This wall closes one end of a sealed, oil-filled transformer tank and must pass about 550 W from the oil to still outdoor air, with up to 200 mm of room outside. Measured from its lower edge, the floor pan's end plate laps its inner face up to 4 mm, a frame angle laps its outer face from 933 mm to the top edge at 940 mm, and the corner posts' edges stand 365.5 mm apart; all these seams are welded oil-tight, and two 8 mm tie bars are welded across its outermost edges, 13 mm from bottom and top. The oil presses with up to 0.3 bar in a fault, plus 0.09 bar of its own head at the foot, and 1,200 walls are needed a year.

A flat wall has too little surface for 550 W, so I fold the sheet into eight hollow fins, 125 mm deep and 926 mm high. Their flanks give 8 x 2 x 0.926 x 0.125 = 1.85 m², or 300 W/m².

The wall is S235, 1.75 mm thick, folded from coil in one piece, and only the fins' ends need welding shut. Each fin leaves 6 mm for the oil, and the pitch is 45 mm. At 0.39 bar a fin's face, as a strip held at root and nose, sees 0.039 x 125²/(2 x 1.75²) = 99 MPa, well under yield.

A plain rim of 7 mm above and below the fins takes the laps to frame and pan, and about 20 mm stays flat at each side for the corner seams. Plain fin ends would stay 6 mm open inside, too wide for an oil-tight bead on 1.75 mm sheet. So the ends are pressed together by 3 mm a side, noses included, as corrugating lines do: the sheets meet over the last 8 mm, and are welded along that edge. The pressed noses are still 2 x 1.75 = 3.5 mm wide, so the tie bars have something to be welded to.

The model, in FreeCAD:

```python
"""End wall."""

import FreeCAD as App
import Part
from FreeCAD import Vector

tank_width = 462
wall_t = 1.75  # the tank's deeper side fins take up the oil's swelling; these hardly give
wall_height = 940
wall_rim = 7
fin_pitch, fin_gap, fin_nose = 45, 6, wall_t + 0.5
end_fins, end_fin_depth = 8, 125
fin_t = fin_gap + 2 * wall_t
pinch_seam, pinch_length = 8, 20
pinch = fin_gap / 2  # a side, so that the sheets meet and can be welded along their edge
skin_x = tank_width / 2 + wall_t
corner_leg = 50
end_wall_length = 2 * (skin_x - corner_leg)


def pinched_slab(across, depth, bottom, nose):
    """Stands out along y. Both its ends taper to a seam, nose included; a hollow's taper to nothing."""
    face, seam_top = across / 2, wall_rim + pinch_seam
    # the wedge overshoots the flank, the end and the nose, for clean cuts
    wedge = [(face + pinch, 0), (face + pinch, seam_top + 2 * pinch_length), (face - pinch, seam_top), (face - pinch, 0)]
    slab = Part.makeBox(across, depth, wall_height - 2 * bottom, Vector(-face, 0, bottom))
    nose_edges = [e for e in slab.Edges
                  if e.CenterOfMass.y > depth - 0.01 and abs(e.CenterOfMass.x) > face - 0.01]
    slab = slab.makeFillet(nose, nose_edges)
    for side in (1, -1):
        points = [Vector(side * x, 0, z) for x, z in wedge]
        profile = Part.Face(Part.makePolygon(points + points[:1]))
        cutter = profile.extrude(Vector(0, 2 * depth, 0))
        slab = slab.cut(cutter)
        slab = slab.cut(cutter.mirror(Vector(0, 0, wall_height / 2), Vector(0, 0, 1)))
    return slab


length = end_wall_length
count = end_fins
depth = end_fin_depth

# hollow folds, open toward -y
fold = pinched_slab(fin_t, wall_t + depth, wall_rim, fin_nose)
hollow = pinched_slab(fin_gap, depth, wall_rim + wall_t, fin_nose - wall_t)
places = [Vector((i - (count - 1) / 2) * fin_pitch, 0, 0) for i in range(count)]

wall = Part.makeBox(length, wall_t, wall_height, Vector(-length / 2, 0, 0))
wall = wall.multiFuse([fold.translated(p) for p in places]).removeSplitter()
for p in places:
    wall = wall.cut(hollow.translated(p))

result = wall.removeSplitter()
Part.show(result)
```
